- Closes the top of a floor-standing electrical cabinet and keeps its welded shell square while the 50 kg cabinet is tipped and carried.
- The side walls' inner faces are 497 mm apart.
- From the rear face of the front frame to the front face of the back panel is 295.5 mm. All four neighbours are 1.5 mm steel sheet and end level with the roof's top.
- Nuts stand out of the front frame's rear face, 220 mm to either side of the middle; they begin 24 mm below the top.
- A wire support inside reaches to 7 mm below the top. It stands 18 mm clear of the back panel, and much farther from the front frame and the side walls.
- Indoors, 0 to 40 °C, IP20. The shell is painted after joining.
- 600 a year.

The roof has to fill a rectangle between four sheets and give each of them something to be joined to. I make it a shallow tray of 1.5 mm DC01, the same weldable sheet as its neighbours: 497 x 295.5 mm outside, with a flange turned down on every side.

The flanges lie flat on walls, frame and back for spot welds, and they stop the shell from racking. They are 20 mm deep, which leaves 4 mm over the nuts in the front frame. The sheet itself takes only 1.5 of the 7 mm above the wire support.

The blank is laser cut and the flanges bent on the brake with an inside radius of one thickness. Small reliefs at the corners let neighbouring flanges meet corner to corner without tearing. Powder coating follows with the whole shell.

The model, in OpenSCAD:

```openscad
// Roof.

$fn = 96;

WIDTH = 500;
DEPTH = 300;
SHEET = 1.5;
TRAY_FLANGE = 20;
CORNER_GAP = 0.2;
BACK_Y = DEPTH - 2 * SHEET;  // inner face of the back
TRAY_W = WIDTH - 2 * SHEET;
TRAY_D = BACK_Y - SHEET;

// The points of an arc about (x, y), from angle a to angle b.
function arc(x, y, r, a, b, steps = $fn / 4) =
    [for (i = [0 : steps]) let (angle = a + (b - a) * i / steps) [x + r * cos(angle), y + r * sin(angle)]];

// The section of a sheet with its outer face on y = 0 and a flange bent down at each end.
module folded(across, depth, t) {
    bend = across / 2 - 2 * t;
    polygon(concat(
        [[across / 2, -depth]],
        arc(bend, -2 * t, 2 * t, 0, 90),
        arc(-bend, -2 * t, 2 * t, 90, 180),
        [[-across / 2, -depth], [-across / 2 + t, -depth]],
        arc(-bend, -2 * t, t, 180, 90),
        arc(bend, -2 * t, t, 90, 0),
        [[across / 2 - t, -depth]]
    ));
}

// A sheet with its outer face on z = 0 and four flanges toward -z, which meet corner to corner over a relief.
module tray(w, h, depth, t) {
    for (side = [[0, w, h], [90, h, w]]) {
        across = side[1];
        along = side[2];
        rotate([90, 0, side[0]]) {
            linear_extrude(height = along - 4 * t, center = true)
                folded(across, depth, t);
            linear_extrude(height = along - 2 * t - 2 * CORNER_GAP, center = true)
                for (x = [-1, 1] * (across - t) / 2)
                    translate([x, -depth / 2 - t])
                        square([t, depth - 2 * t], center = true);
        }
    }
}

tray(TRAY_W, TRAY_D, TRAY_FLANGE, SHEET);
```
